A cable training machine stands on two long base tubes. This part carries the front end of one tube and closes it.

Datum: the point on the floor, on the tube's centre line, where the plane of the tube's cut end meets the floor.

- The tube is 76.2 mm wide and 50.8 mm high, with corners of radius 4.5 mm. Its underside is 4.76 mm above the floor.
- Its end is cut at 60° to the floor and leans back over the tube.
- Cover the whole open end and leave an edge to join it by.
- Rest flat on the floor ahead of the tube and take one M10 floor anchor, with room for its washer and a spanner.
- Carry 1,300 N downward, even on an uneven floor that touches only the front edge.
- No sharp corners at toe height.
- Dry indoor use; 2,400 a year.

One strip can do both jobs: a flat toe on the floor and a leg that lies against the slanted tube end. I laser cut it from 4.76 mm S235 and bend it once, by 60°, with an inner radius equal to the thickness. It is then welded on and powder coated.

The toe is 100 mm wide and reaches 44 mm ahead of the datum. With the whole 1,300 N on its front edge, the lever to the weld is about 47 mm: 1,300 × 47 / (100 × 4.76² / 6) = 162 MPa, against a yield of 235.

The leg narrows to 80.2 mm, 2 mm more than the tube on each side, and runs 70 mm up the slope. The tube's top edge is at 64 mm, so a ledge remains beside and above the tube for the fillet weld.

The 12 mm anchor hole is 28 mm ahead of the datum, where the leg leans away from the spanner. The free corners are rounded to 12 mm.

The model, in FreeCAD:

```python
"""Front foot."""

import FreeCAD as App
import Part
from FreeCAD import Vector
from math import radians, tan

PLATE = 4.76
TUBE_W = 76.2
FOOT_ANGLE = 60
FOOT_W = 100
FOOT_TOE = 44
FOOT_LEG = 70
FLOOR_HOLE = 12

start = 2 * PLATE * tan(radians(FOOT_ANGLE / 2))
X_AXIS = Vector(1, 0, 0)


def corner_edges(plate, y):
    return [
        e for e in plate.Edges
        if all(abs(v.Y - y) < 1e-6 for v in e.Vertexes)
        and abs(e.Vertexes[0].Z - e.Vertexes[-1].Z) > 1e-6
    ]


toe = Part.makeBox(FOOT_W, FOOT_TOE - start, PLATE, Vector(-FOOT_W / 2, -FOOT_TOE, 0))
toe = toe.makeFillet(12, corner_edges(toe, -FOOT_TOE))
toe = toe.cut(Part.makeCylinder(FLOOR_HOLE / 2, PLATE, Vector(0, 16 - FOOT_TOE, 0)))

bend_profile = Part.makePolygon([
    Vector(-FOOT_W / 2, -start, 0),
    Vector(-FOOT_W / 2, -start, PLATE),
    Vector(FOOT_W / 2, -start, PLATE),
    Vector(FOOT_W / 2, -start, 0),
    Vector(-FOOT_W / 2, -start, 0),
])
bend = Part.Face(bend_profile).revolve(Vector(0, -start, 2 * PLATE), X_AXIS, FOOT_ANGLE)

leg_profile = Part.makePolygon([
    Vector(-FOOT_W / 2, start, 0),
    Vector(FOOT_W / 2, start, 0),
    Vector(TUBE_W / 2 + 2, FOOT_LEG, 0),
    Vector(-TUBE_W / 2 - 2, FOOT_LEG, 0),
    Vector(-FOOT_W / 2, start, 0),
])
leg = Part.Face(leg_profile).extrude(Vector(0, 0, PLATE))
leg = leg.makeFillet(12, corner_edges(leg, FOOT_LEG))
leg.rotate(Vector(0, 0, 0), X_AXIS, FOOT_ANGLE)

result = toe.fuse(bend).fuse(leg).removeSplitter()
Part.show(result)
```
